A strain wave unit turns the wrist of a robot, and its rim needs a cover that also clamps it. Measure from the unit's mounting face, outward.

The unit's flange is 195 in diameter and 16 thick; beyond it the body is 160. Eighteen M6 screws go through the flange on a 180 circle, at 10 degrees and every 20 from there, into the steel head behind. The wrist fork turns with its flat rear face at 29, so nothing may stand higher, screw heads included.

To set the joint's zero, a 5 mm ground pin passes through the fork into this part, on an 86 radius at 0 degrees.

The joint carries 500 N m of torque and 1,020 N m of tilt. It works among chips and dust. One per robot, 40 robots a year.

The ring fills the space over the flange: 195 mm outside, 160.1 mm bore, and 12 mm thick, so its face stands at 28 mm and runs 1 mm from the fork. That narrow gap keeps the coarser chips off the unit's output.

The tilt asks 4 x 1,020 / (18 x 0.18) = 1.3 kN of the worst screw. The torque is held by friction under the flange, which at 0.15 takes 500 / (18 x 0.09 x 0.15) = 2.1 kN more. Tightened to 7 N m, each screw clamps with about 6 kN, which is enough. Its head bears on 35 mm2, between the 6.6 mm hole and 9.4 mm, and so presses with 170 MPa. Aluminium 6061-T6 yields at 240 MPa and will do under the heads, but not at the full tightening of a 12.9 screw: some 15 kN would sink them in. The ring is turned from thick tube, which wastes less than bar, then drilled.

Each screw head sinks 6.5 mm into an 11 mm counterbore and so lies below the face, with 5.5 mm of ring beneath it. The counterbores leave 2 mm to the outer edge.

The pin's 5 mm hole goes right through at 0 degrees, midway between two screws. Almost 8 mm of metal stays between it and either counterbore.

The part in FreeCAD (millimetres):

```python
"""Bright ring."""

import math
import FreeCAD as App
import Part
from FreeCAD import Vector

CLEAR = {3: 3.4, 4: 4.5, 5: 5.5, 6: 6.6, 8: 9, 10: 11, 12: 13.5, 16: 17.5}
SINK_D = {4: 8, 5: 10, 6: 11, 8: 15, 12: 20, 16: 26}
MASTER_D = 5  # reamed holes that a ground pin goes through when an axis stands at zero
HOLLOW_D = 195
HOLLOW_BODY = 160
HOLLOW_FLANGE = 16
HOLLOW_BOLT_R = 90
BRIGHT_R, BRIGHT_L, ROLL_MASTER_R = HOLLOW_D / 2, 28, 86


def polar(r, angle):
    return r * math.cos(math.radians(angle)), r * math.sin(math.radians(angle))


def ring_blank(bore, outside, z0, z1, edge=0.3):
    blank = Part.makeCylinder(outside / 2, z1 - z0, Vector(0, 0, z0))
    blank = blank.cut(Part.makeCylinder(bore / 2, z1 - z0, Vector(0, 0, z0)))
    return blank.makeChamfer(edge, [e for e in blank.Edges if isinstance(e.Curve, Part.Circle)])


def bolt_circle(radius, count, z=0, start=0):
    return [Vector(*polar(radius, start + 360 * k / count), z) for k in range(count)]


def holes(places, d, depth, above=0):
    return [Part.makeCylinder(d / 2, depth + above, place - Vector(0, 0, depth)) for place in places]


def counterbored(seats, m, grip, above):
    """Holes for cap screws, from the faces that their heads bear on."""
    return holes(seats, CLEAR[m], grip) + holes(seats, SINK_D[m], 0, above)


BRIGHT_SEATS = bolt_circle(HOLLOW_BOLT_R, 18, BRIGHT_L - 6.5, start=10)
BRIGHT_MASTER = Vector(ROLL_MASTER_R, 0, BRIGHT_L)

ring = ring_blank(HOLLOW_BODY + 0.1, 2 * BRIGHT_R, HOLLOW_FLANGE, BRIGHT_L, 0.5)
ring = ring.cut(counterbored(BRIGHT_SEATS, 6, 6, 8))
ring = ring.cut(holes([BRIGHT_MASTER], MASTER_D, BRIGHT_L))

result = ring.removeSplitter()
Part.show(result)
```
